This column turns on the robot's base and carries the shoulder of a 270 kg arm. Datum: turning axis, z up from the base's mounting face, x rearward, y toward the arm (mm).

- Base reducer: face z 270, spigot 282, 21 M12 on 308; oiled 261 gear above, z 288–318.
- Its motor: upright, 159 out at −40°, face z 365.
- Shoulder axis: x −350, z 675. Reducer: y 62, spigot 330, 24 M12 on 365. Motor: y −6.
- Both motors: pilot 130, four M12 on 215.
- Balancer pin 45: x 370, z 575, face y 222, pulling 28 kN.
- Cable tube 104 on the turning axis.
- Shoulder buffers 56 across, 234 from the shoulder axis, ending travel 50° back and 85° ahead.
- The base's trailing stop, a loose ring 490 across with a tail out to radius 344, lies at z 200–240 under the skirt, which keeps it down; the tail meets a lug at radius 248–280.
- Resolver box: four M5, 64 × 44, round x 138, y 76.
- Two mastering gauges, M10, each seated 20 from the face that holds its notch: the base's at radius 310, 213°, z 250; the arm's 234 from the shoulder axis, y 76, at x −467, z 472 with the arm 30° back.
- The gear's shaft seal: 120 × 140 × 7, from z 332.
- Hose holder: two M8, 24 apart, round x −106, y 170. Harness clip: M8 at x −180, y 152.

Shoulder peak 17.5 kN m; coolant mist; 400 a year.

Everything here hangs on one piece, and the shoulder's seat must stay true to the turning axis. I cast it in ductile iron, in a core package. Iron is more than twice as stiff as aluminium, and its weight lies close to the turning axis, where it costs the drive little.

The lower part is a round table with a skirt, 524 mm across. Its deck, 30 to 40 mm thick with ribs beneath, closes the gear's oil room and carries the upright motor, so the pinion drops in beside the gear.

One hollow cheek with 22 mm walls rises from the deck to the shoulder. The front half of the shoulder motor lies inside it, behind the reducer, which saves a bracket and shields the motor's flange. Without a drain, coolant that gathers in the cheek stands some 185 mm deep before it spills out under the motor. So a 12 mm hole is milled through the 22 mm wall at its foot, at x −113, y −200, z 365. It cuts 1 mm into the deck, out to the deck's edge, so the cheek's floor drains. A separate arm, 52 mm thick, reaches back to the balancer pin.

Seats, pads and buffer faces are cast with stock and milled from four sides. Cast blocks behind the buffers take the blow of the arm's lug.

The part in CadQuery (millimetres):

```python
"""Rotating column. A1 is its turning axis, A2 the shoulder; A3 to A6 follow along the arm."""

import math
import cadquery as cq

A2_OUT, A2_UP = 350, 675  # shoulder, from A1 and from the mounting face
A2_BACK = 50
A2_AHEAD = 85
PITCH = {3: 0.5, 4: 0.7, 5: 0.8, 6: 1, 8: 1.25, 10: 1.5, 12: 1.75, 14: 1.5, 16: 2, 20: 2.5, 24: 3}  # M14 is fine: oil ports
PORT, GAUGE = 14, 10  # threads of oil plugs and gauge cartridges
SQUEEZED = {2: 1.55, 3: 2.3}  # room of an O-ring by its cord: 23% squeeze
REGISTER = 3.5 + SQUEEZED[3]
BASE_H = 200
TOWER_H = 250
BUFFER_D = 56
BUFFER_H = 40
STOP = {"A1": ((248, 280, 5), 314, 220, 1.5), "A2": ((204, 264, 7), 234, 110, 0.5), "A3": ((168, 222, 8), 195, 131, 0.5)}
EAR_T = 10
EAR_W = 22
GAUGE_GAP = 20
SEAT_STOCK = 2.5
EAR_SEAT = 12
TABLE_D, SKIRT, TABLE_FOOT, CEILING, DECK, DECK_PAD = 524, 242, 270, 332, 360, 365
A1_MODULE, A1_TEETH, A1_MOTOR_ANGLE = 3, (21, 85), -40
A1_CENTRES = A1_MODULE * sum(A1_TEETH) / 2
A1_SEAL = (120, 140, 7)
A1_SEAL_Z = 332
TUBE_D = 104
CHEEK_FACE, CHEEK_WALL, MOTOR_WELL, A2_MOTOR_FACE = 62, 22, 258, -6
CHEEK = [(65, 200, -238), (12, 194, -248), (-41, 170, -246), (-94, 155, -232), (-147, 150, -204), (-200, 149, -152)]  # y, radius, x of the front foot
CHEEK_HEEL = -74
PIVOT = (720, -100)
PIN_D = 45
PIN_SEAT = 222
RDC_AT = (138, 76)
RDC_L = 146
RDC_W = 100
HOLDER_BOLTS = 24
MOTOR = {"Main": (176, 14, 130, 215, 12, 32, 58, (172, 168), (124, 250)), "Elbow": (176, 14, 130, 215, 12, 32, 58, (172, 162), (124, 224)), "Wrist": (110, 10, 95, 130, 8, 19, 40, (108, 136), (106, 166), (84, 186))}
REDUCER = {
    "A1": ((380, -30, 62), (440, 30), (24, 410, 12), (340, -30, 70, 124), (24, 308, 12)),
    "A2": ((330, -32, 78), (395, 30), (24, 365, 12), (290, -32, 92, 50), (18, 235, 16)),
    "A3": ((270, -26, 54), (322, 18), (36, 298, 10), (230, -26, 66, 32), (24, 190, 12)),
    "A4": ((160, -56, 40), (196, 16), (24, 180, 8), (130, -56, 54, 50), (12, 90, 10)),
    "A5": ((160, -40, 34), (214, 18), (36, 194, 6), (124, -50, 38, 36), (10, 96, 12)),
    "A6": ((156, -23, 20), (190, 16), (16, 174, 8), (130, -23, 27, 22), (12, 80, 10)),
}


def polar(r, angle):
    return r * math.cos(math.radians(angle)), r * math.sin(math.radians(angle))


def ring(count, d, start=0.0):
    """Points evenly round a bolt circle."""
    return [polar(d / 2, start + 360 * k / count) for k in range(count)]


def plane(origin, z, x=(1, 0, 0)):
    return cq.Plane(origin, x, z)


def level(z, x=0, y=0):
    return plane((x, y, z), (0, 0, 1))


def under(z, x=0, y=0):
    return plane((x, y, z), (0, 0, -1))


def upright(angle):
    """The plane through the z axis at this angle: its x points outward, its y up."""
    return plane((0, 0, 0), (*polar(1, angle - 90), 0), (*polar(1, angle), 0))


def offset(on, z, x=0, y=0):
    """A plane moved along its own axes."""
    return cq.Plane(on.toWorldCoords((x, y, z)), on.xDir, on.zDir)


def radial(on, r, angle, z):
    """A plane that faces outward at a radius about the normal of another."""
    return cq.Plane(on.toWorldCoords((*polar(r, angle), z)), on.zDir, on.toWorldCoords((*polar(1, angle), 0)) - on.origin)


def corners(points):
    """An outline's corners, with those that carry a third number chamfered by it."""
    out = []
    for before, p, after in zip([points[-1], *points], points, [*points[1:], points[0]]):
        here = cq.Vector(p[0], p[1])
        ways = [(cq.Vector(q[0], q[1]) - here).normalized() * p[2] for q in (before, after)] if len(p) > 2 else [cq.Vector()]
        out += [((here + way).x, (here + way).y) for way in ways]
    return out


def radii(profile):
    """A turned profile of (diameter, z[, chamfer]) as (radius, z)."""
    return corners([(p[0] / 2, *p[1:]) for p in profile])


def outline(points):
    """A face through points (x, y[, corner radius])."""
    area = sum(p[0] * q[1] - p[1] * q[0] for p, q in zip(points, [*points[1:], points[0]]))
    face = cq.Face.makeFromWires(cq.Wire.makePolygon([cq.Vector(p[0], p[1]) for p in points[:: 1 if area > 0 else -1]], close=True))
    for x, y, r in (p for p in points if len(p) > 2):
        corner = min(face.Vertices(), key=lambda v: (v.Center() - cq.Vector(x, y)).Length)
        face = face.fillet2D(r, [corner])
    return face


def oblong(w, h, r, x=0, y=0):
    return outline([(x + i * w / 2, y + j * h / 2, *([r] if r else [])) for i, j in ((-1, -1), (1, -1), (1, 1), (-1, 1))])


def turn(profile, on=level(0)):
    """Feature: revolves a profile of (diameter, z[, chamfer])."""
    return cq.Workplane(cq.Plane(on.origin, on.xDir, -on.yDir)).polyline(radii(profile)).close().revolve(360, (0, 0, 0), (0, 1, 0))


def pad(face, on, height):
    """Feature: extrudes a face that is drawn on a plane."""
    return cq.Workplane(obj=cq.Solid.extrudeLinear(face.moved(on.location), on.zDir * height))


def holes(on, points, d, depth):
    """Feature: holes from a plane into the piece."""
    return cq.Workplane(offset(on, 4)).pushPoints(points).circle(d / 2).extrude(-(depth + 4))


def tapped(on, points, thread, engaged):
    """Feature: blind tapped holes, drilled past the screw's tip."""
    return holes(on, points, thread, math.ceil(engaged + 3 * PITCH[thread] + 1))


def seats(on, steps, reach=60):
    """Feature: faces and bores about the normal of a plane, each (diameter, depth of the floor[, depth of the mouth, which gets a lead-in])."""
    cuts = []
    for d, floor, *mouth in steps:
        top = [(d, -mouth[0] - 1), (d + 2, -mouth[0])] if mouth else [(d, reach)]
        cuts.append(turn([(0, -floor), (d, -floor), *top, (0, top[-1][1])], on))
    return cuts


def flats(on, patches, reach=30):
    """Feature: pads milled down to a plane, each (x, y, length, width)."""
    return [pad(oblong(length, width, 10.5, x, y), on, reach) for x, y, length, width in patches]


def port(on, depth=26):
    """Feature: a tapped oil port; a deep one goes on as its core hole."""
    core = holes(on, [(0, 0)], PORT - PITCH[PORT], depth)
    return core.union(holes(on, [(0, 0)], PORT, depth if depth < 30 else 16))


def boss(on, d, height):
    """Feature: a round boss that ends on a plane."""
    return turn([(0, 0), (d, 0, 1.5), (d + height / 8, -height), (0, -height)], on)


def sector(r0, r1, half, angle=0):
    """A lug between two radial flanks."""
    inner = r0 / math.cos(math.radians(half))
    return outline([polar(inner, angle - half), polar(r1, angle - half), polar(r1, angle), polar(r1, angle + half), polar(inner, angle + half)])


def behind_buffer(angle, way, points):
    """Points (along the radius at angle, behind it[, corner radius]); way is the sense in which the lug arrives."""
    c, s = polar(1, angle)
    return [(u * c - way * v * s, u * s + way * v * c, *r) for u, v, *r in points]


def buffer_seats(on, axis, faces):
    """The seats of two buffers whose faces lie on radii; faces: (angle, way)."""
    _, r, z, _ = STOP[axis]
    return [cq.Plane(on.toWorldCoords((*behind_buffer(angle, way, [(r, BUFFER_H)])[0], z)), on.zDir, radial(on, 0, angle - way * 90, 0).zDir) for angle, way in faces]


def ear(on, reach, width=EAR_W, tip=EAR_W / 2):
    """Feature: the ear of a gauge cartridge as it is cast, reaching along -x."""
    return pad(outline([(-reach, -width / 2), (tip, -EAR_W / 2, 9), (tip, EAR_W / 2, 9), (-reach, width / 2)]), offset(on, SEAT_STOCK), -EAR_T - SEAT_STOCK)


def ear_seat(on):
    """Feature: the milled seat of a gauge cartridge, and its thread."""
    return pad(oblong(3 * EAR_SEAT, 2 * EAR_W, 0, EAR_SEAT / 2, 0), on, SEAT_STOCK + 1).union(holes(on, [(0, 0)], GAUGE, EAR_T))


def case_screws(axis):
    """The screws round a reducer's case, a full circle."""
    count, circle, _ = REDUCER[axis][2]
    return ring(count, circle, 180 / count)


def carrier_screws(axis):
    """The screws of a reducer's output, a circle broken for the pinion."""
    count, circle, _ = REDUCER[axis][4]
    return ring(count, circle)[2:-1]


def motor_screws(kind):
    return ring(4, MOTOR[kind][3], 45)


A1_GAUGE_AT = (310, 213)  # radius and angle
A1_NOTCH = plane((*polar(*A1_GAUGE_AT), TOWER_H), (0, 0, 1), (*polar(1, A1_GAUGE_AT[1]), 0))
buffer_flat = lambda axis, angle, way: outline(behind_buffer(angle, way, [(STOP[axis][1] + i * 48, BUFFER_H - j, 10.5) for i, j in ((-1, 0), (1, 0), (1, 24), (-1, 24))]))  # milled beside a buffer's seat
buffer_floor = lambda axis: STOP[axis][2] - BUFFER_D / 2 - 1
A2_AXIS = plane((-A2_OUT, 0, A2_UP), (0, 1, 0))  # its y points down
A2_SEAT, A2_MOTOR_SEAT = offset(A2_AXIS, CHEEK_FACE), plane((-A2_OUT, A2_MOTOR_FACE, A2_UP), (0, -1, 0))
A1_MOTOR_SEAT = plane((*polar(A1_CENTRES, A1_MOTOR_ANGLE), DECK_PAD), (0, 0, 1), (*polar(1, A1_MOTOR_ANGLE), 0))
TABLE_SEAT = plane((0, 0, TABLE_FOOT), (0, 0, -1), (*polar(1, A1_MOTOR_ANGLE), 0))
PIVOT_SEAT = plane((PIVOT[0] - A2_OUT, PIN_SEAT, A2_UP + PIVOT[1]), (0, 1, 0))
A2_FACES = [(90 + end + way * (STOP["A2"][0][2] + STOP["A2"][3]), way) for end, way in ((A2_BACK, 1), (-A2_AHEAD, -1))]
A2_BUFFERS, A2_LUG_TOP, LINK_LUG_END = buffer_seats(A2_AXIS, "A2", A2_FACES), 142, 76
A2_PORTS = (-90, 125)  # to fill and to drain
COLUMN_PORTS = [*(radial(A2_AXIS, 204, angle, 14) for angle in A2_PORTS), level(DECK_PAD, -10, 105)]
DECK_HOLDER = plane((-106, 170, DECK_PAD), (0, 0, 1), (*polar(1, 120), 0))  # where the supply hose starts
DECK_CLIP = (-180, 152)  # holds the harness down, under the sweep of the link arm
A1_GAUGE = offset(A1_NOTCH, GAUGE_GAP)
A2_GAUGE = cq.Plane(A2_AXIS.toWorldCoords((*polar(STOP["A2"][1], 120), LINK_LUG_END - GAUGE_GAP)), radial(A2_AXIS, 0, 120, 0).zDir, -A2_AXIS.zDir)  # the link arm is mastered 30 degrees back
A1_DRAIN, DRAIN_HOLE = radial(level(0), 170, A1_MOTOR_ANGLE - 5.5 * 360 / REDUCER["A1"][4][0], 288), 24  # midway between two screws of the carrier, reached through a hole in the skirt
CHEEK_DRAIN = plane((-113, -226, DECK + 5), (0, -1, 0))  # starts off the deck's edge and cuts 1 into the deck, so coolant runs out of the cheek
TUBE_SCREWS = ring(4, 120, A1_MOTOR_ANGLE + 45)
RDC_FEET = [(x, y) for x in (-32, 32) for y in (-22, 22)]
A1_SPIGOT = 282
COLUMN_SEATS = {
    "table": (TABLE_SEAT, [(352, 0), (A1_SPIGOT, 6 + SQUEEZED[3], 0)]),
    "seal": (under(CEILING - 2), [(A1_SEAL[1], A1_SEAL_Z + A1_SEAL[2] - CEILING + 2, 0), (A1_SEAL[0] + 6, 13)]),
    "tube": (level(DECK_PAD), [(140, 0), (TUBE_D, 26, 0)]),
    "A1 motor": (A1_MOTOR_SEAT, [(MOTOR["Main"][2], REGISTER, 0)]),
    "A2": (A2_SEAT, [(REDUCER["A2"][1][0] + 7, 0), (REDUCER["A2"][0][0], SQUEEZED[3] - REDUCER["A2"][0][1], 0)]),
    "A2 motor": (A2_MOTOR_SEAT, [(238, 0), (MOTOR["Main"][2], REGISTER, 0)]),
    "pivot": (PIVOT_SEAT, [(110, 0), (PIN_D, 54, 0)]),
}
DECK_FLATS = [(-10, 105, 40, 40), (*RDC_AT, RDC_L + 4, RDC_W + 4), (*polar(A1_CENTRES, A1_MOTOR_ANGLE), 250, 250)]


def cheek_section(y, r, front, wall=0):
    """The cheek from the side: a round head about A2 on two flanks that run down to the deck."""
    r, ends = r - wall, []
    foot_z = DECK - 8 * (not wall)
    feet = [(front + 1.2 * wall, foot_z), (CHEEK_HEEL - 1.2 * wall, foot_z)]
    for (x, z), side in zip(feet, (-1, 1)):
        dx, dz = x + A2_OUT, z - A2_UP
        angle = math.degrees(math.atan2(dz, dx) + side * math.acos(r / math.hypot(dx, dz)))
        px, pz = polar(r, angle)
        ends.append((px - A2_OUT, pz + A2_UP))
    return (
        cq.Workplane("XZ", origin=(0, y, 0))
        .moveTo(*feet[0])
        .lineTo(*ends[0])
        .threePointArc((-A2_OUT, A2_UP + r), ends[1])
        .lineTo(*feet[1])
        .close()
        .val()
    )


def ahead_of(on):
    """All the room on the side that a plane faces."""
    return cq.Workplane(on).rect(2400, 2400).extrude(1200)


HOOD_RIM = cq.Plane((-A2_OUT, -122, 835), (1, -0.25, 0), (0.25, 1, -0.14))  # the hood over the A2 motor ends on a slant
PIVOT_ARM = [(CEILING - 40, -30, 150), (DECK + 4, -50, 222), (450, 70, 318), (A2_UP + PIVOT[1], 322, 412)]  # z, from x, to x


def cheek_casting():
    room = (
        cq.Workplane(obj=cq.Solid.makeLoft([cheek_section(min(max(y, CHEEK[-1][0] + CHEEK_WALL), CHEEK_FACE - CHEEK_WALL), r - (8 if y > 0 else 0), front, CHEEK_WALL) for y, r, front in CHEEK]))
        .intersect(ahead_of(offset(HOOD_RIM, CHEEK_WALL)))
        .union(turn([(0, 60), (MOTOR_WELL, 60), (MOTOR_WELL + 4, 240), (0, 240)], A2_MOTOR_SEAT))
    )
    cheek = (
        cq.Workplane(obj=cq.Solid.makeLoft([cheek_section(*row) for row in CHEEK]))
        .intersect(ahead_of(HOOD_RIM))
        .cut(room)
        .union(turn([(0, A2_MOTOR_FACE - 3), (250, A2_MOTOR_FACE - 3), (256, -2), (366, -2), (380, 20), (388, 65), (0, 65)], A2_AXIS))
        .cut(turn([(0, -20), (64, -20), (64, 24), (314, 24), (322, 31), (322, 70), (0, 70)], A2_AXIS))
        .cut(holes(offset(A2_AXIS, 24), [polar(140, angle) for angle in A2_PORTS], 30, 18))  # the oil ports open here, inside the O-ring
    )
    for angle, way in A2_FACES:  # carry the buffers
        cheek = cheek.union(pad(outline(behind_buffer(angle, way, [(201, BUFFER_H - 2), (266, BUFFER_H - 2), (262, 92, 10), (186, 92, 6)])), offset(A2_AXIS, 8), A2_LUG_TOP - 8))
        cheek = cheek.union(pad(outline(behind_buffer(angle, way, [(176, 8), (250, BUFFER_H), (246, 90), (132, 112)])), offset(A2_AXIS, 8), CHEEK_FACE - 5))
    for on in COLUMN_PORTS[:2]:
        cheek = cheek.union(boss(on, 28, 32))
    return cheek.union(ear(A2_GAUGE, 44, 34)).union(pad(oblong(30, 30, 4, -32, 0), offset(A2_GAUGE, -2), 22))


def column_casting():
    # the lip of its skirt keeps the trailing stop down
    column = turn([(0, CEILING), (0, DECK), (TABLE_D - 8, DECK, 8), (TABLE_D, SKIRT, 3), (TABLE_D - 60, SKIRT, 2), (TABLE_D - 60, SKIRT + 12), (TABLE_D - 38, SKIRT + 24), (TABLE_D - 44, CEILING - 12, 8), (340, CEILING - 12, 8), (336, TABLE_FOOT - 3), (270, TABLE_FOOT - 3), (270, CEILING)])
    for angle in (20, 70, 130, 170, 210, 260):
        column = column.union(pad(outline([(160, 284), (250, 296), (250, CEILING + 5), (160, CEILING + 5)]), offset(upright(angle), -9), 18))
    column = column.union(turn([(0, -94), (108, -94, 6), (112, -10), (0, -10)], A1_MOTOR_SEAT))  # round the pinion
    for x, y in motor_screws("Main"):
        column = column.union(turn([(0, -40), (28, -40, 3), (32, -10), (0, -10)], offset(A1_MOTOR_SEAT, 0, x, y)))
    column = (
        column.union(pad(oblong(178, 178, 16), offset(A1_MOTOR_SEAT, -24), 26))
        .union(pad(oblong(RDC_L - 6, RDC_W - 6, 10, *RDC_AT), level(DECK - 2), 9))
        .union(turn([(0, DECK - 2), (138, DECK - 2), (136, DECK_PAD + 2), (0, DECK_PAD + 2)]))
        .union(boss(offset(COLUMN_PORTS[2], 2), 30, 9))
        .union(boss(level(DECK_PAD, *DECK_CLIP), 22, 9))
        .union(pad(oblong(34, 72, 8), DECK_HOLDER, -7))
        .cut(turn([(0, 260), (270, 260), (270, CEILING - 2, 6), (96, CEILING - 2), (96, DECK_PAD + 5), (0, DECK_PAD + 5)]))  # room of the A1 gear
        .cut(turn([(0, -82), (80, -82, 3), (82, 5), (0, 5)], A1_MOTOR_SEAT))
        .union(pad(sector(*STOP["A1"][0]), level(BASE_H + 5), 115))  # meets the trailing stop
        .union(ear(A1_GAUGE, 58, 44))
        .union(boss(A1_DRAIN, 28, 22))
        .cut(holes(offset(A1_DRAIN, 100), [(0, 0)], DRAIN_HOLE, 45))
    )
    arm = cq.Solid.makeLoft([oblong(x1 - x0, 52, 16, (x0 + x1) / 2, 173).moved(level(z).location).outerWire() for z, x0, x1 in PIVOT_ARM])  # carries the balancer
    return (
        column.union(cq.Workplane(obj=arm))
        .union(turn([(0, -78), (100, -78, 4), (96, 3), (0, 3)], PIVOT_SEAT))
        .cut(holes(PIVOT_SEAT, [(0, 0)], PIN_D - 7, 80))
        .union(cheek_casting())
    )


def make_rotating_column():
    column = column_casting()
    for flat in flats(level(DECK_PAD), DECK_FLATS, 4):
        column = column.cut(flat)
    for (angle, way), on in zip(A2_FACES, A2_BUFFERS):
        column = column.cut(pad(buffer_flat("A2", angle, way), offset(A2_AXIS, buffer_floor("A2")), 70))
        column = column.cut(tapped(on, [(0, 0)], 8, 14))
    for on, steps in COLUMN_SEATS.values():
        for seat in seats(on, steps, 4):
            column = column.cut(seat)
    column = (
        column.cut(tapped(TABLE_SEAT, carrier_screws("A1"), 12, 20))
        .cut(tapped(A1_MOTOR_SEAT, motor_screws("Main"), 12, 16))
        .cut(tapped(level(DECK_PAD), TUBE_SCREWS, 6, 10))
        .cut(tapped(level(DECK_PAD, *RDC_AT), RDC_FEET, 5, 9))
        .cut(tapped(A2_SEAT, case_screws("A2"), 12, 20))
        .cut(tapped(DECK_HOLDER, holder_screws(), 8, 13))
        .cut(tapped(level(DECK_PAD), [DECK_CLIP], 8, 11))
        .cut(tapped(A2_MOTOR_SEAT, motor_screws("Main"), 12, 16))
    )
    for on, depth in zip(COLUMN_PORTS, (58, 58, 40)):
        column = column.cut(port(on, depth))
    column = column.cut(port(A1_DRAIN, 38)).cut(holes(CHEEK_DRAIN, [(0, 0)], 12, 30 + CHEEK_WALL))
    for on in (A1_GAUGE, A2_GAUGE):
        column = column.cut(ear_seat(on))
    return column


def holder_screws(x=0, y=0):
    return [(x, y + s * HOLDER_BOLTS / 2) for s in (-1, 1)]


result = make_rotating_column()
```
